Please design the double gear that passes drive down the steering axis of a wheel module. It runs freely on an 8 mm post, on 688 bearings (8 x 16 x 5 mm). Four a year.

Heights are from the post's collar. All gears have module 1.25. At the bottom a 17-tooth steel pinion, 30 mm from the axis, spans -1 to 9 mm. At the top a 52-tooth gear, 62.5 mm from the axis, spans 28 to 36 mm and brings in the power. Between them, from 19 to 27 mm, a third gear that must not be touched comes to 26.6 mm from the axis. A fixed plate begins at 39 mm.

At the motor's limit 9.2 N m goes through. The wheel can reverse at full torque at any time. The gears run open, with grease.

The centre distances give the teeth. At the bottom, 2 x 30 / 1.25 - 17 = 31. At the top, 2 x 62.5 / 1.25 - 52 = 48.

Torque reverses, so I don't want two gears keyed to a sleeve that could work loose. Both are cut on one piece of 7075. The lower gear carries 9.2 N m / 19.4 mm = 475 N on an 8 mm face, about 130 MPa at the tooth root, which 7075 bears. Hard anodising protects the flanks against the steel pinion.

Between the gears the sleeve narrows to 22 mm. That passes the third gear with 15.6 mm to spare and gives a small hob room to run out. For the lower gear the hob may be 40 mm in diameter at most: at the end of its cut it clears the upper gear by 1 mm, where a 50 mm hob would hit it. The upper gear starts at 28 mm, 1 mm above the third gear.

The bearings sit in seats at the two ends, 31 mm between centres, so neither gear can tilt the sleeve much. The bore between them is 13 mm, which leaves a shoulder behind each bearing.

The model, in CadQuery:

```python
"""Centre gear."""

from math import acos, cos, degrees, pi, radians, sin, tan
import cadquery as cq

LEAD_IN = 0.4
SMALL_D = 16
SMALL_W = 5
PRESS = 0.02
SMALL_SEAT = SMALL_D - PRESS / 2
FINE = 1.25
PRESSURE_ANGLE = 20
BACKLASH = 0.15


def polar(radius, angle):
    return radius * cos(radians(angle)), radius * sin(radians(angle))


UPPER_GEAR_Z = 143
LOWER_GEAR_Z = 115
MODULE_GEAR_W = 8
CENTRE_TEETH = 48
SUN_TEETH = 31
CENTRE_TOP = UPPER_GEAR_Z + MODULE_GEAR_W
CENTRE_WAIST = 22


def half_tooth(teeth, module, radius, backlash=BACKLASH):
    """Half the angle that an involute tooth takes at that radius, in degrees."""
    involute = lambda a: tan(a) - a
    base = module * teeth / 2 * cos(radians(PRESSURE_ANGLE))
    return degrees((pi * module / 2 - backlash) / (module * teeth) + involute(radians(PRESSURE_ANGLE)) - involute(acos(min(base / radius, 1))))


def gear_outline(teeth, level, module=FINE):
    """A spur gear's outline at that height, with a tooth on +x."""
    pitch = module * teeth / 2
    root, tip = pitch - 1.25 * module, pitch + module
    foot = max(root, pitch * cos(radians(PRESSURE_ANGLE)))
    middle = (foot + tip) / 2
    low, mid, high = (half_tooth(teeth, module, r) for r in (foot, middle, tip))
    outline = cq.Workplane("XY", origin=(0, 0, level)).moveTo(*polar(root, -low))
    for k in range(teeth):
        a = 360 * k / teeth
        if k > 0:
            outline = outline.lineTo(*polar(root, a - low))
        if foot > root:
            outline = outline.lineTo(*polar(foot, a - low))
        outline = (
            outline.threePointArc(polar(middle, a - mid), polar(tip, a - high))
            .lineTo(*polar(tip, a + high))
            .threePointArc(polar(middle, a + mid), polar(foot, a + low))
        )
        if foot > root:
            outline = outline.lineTo(*polar(root, a + low))
    return outline.close()


def make_centre_bore():
    """The sleeve's bore, with a bearing's seat and its lead-in at each end."""
    bore, seat = (SMALL_D - 3) / 2, SMALL_SEAT / 2
    return (
        cq.Workplane("XZ")
        .polyline([
            (0, LOWER_GEAR_Z),
            (seat + LEAD_IN, LOWER_GEAR_Z),
            (seat, LOWER_GEAR_Z + LEAD_IN),
            (seat, LOWER_GEAR_Z + SMALL_W),
            (bore, LOWER_GEAR_Z + SMALL_W),
            (bore, CENTRE_TOP - SMALL_W),
            (seat, CENTRE_TOP - SMALL_W),
            (seat, CENTRE_TOP - LEAD_IN),
            (seat + LEAD_IN, CENTRE_TOP),
            (0, CENTRE_TOP),
        ])
        .close()
        .revolve(360, (0, 0), (0, 1))
    )


def make_centre_gear():
    """Two gears on one sleeve, which turns on the centre post. The post's collar, from which the brief counts heights, is at z = 115 here."""
    gear = (
        cq.Workplane("XY", origin=(0, 0, LOWER_GEAR_Z))
        .circle(CENTRE_WAIST / 2)
        .extrude(CENTRE_TOP - LOWER_GEAR_Z)
    )
    for teeth, level in ((SUN_TEETH, LOWER_GEAR_Z), (CENTRE_TEETH, UPPER_GEAR_Z)):
        gear = gear.union(gear_outline(teeth, level).extrude(MODULE_GEAR_W))
    return gear.cut(make_centre_bore())


result = make_centre_gear()
```
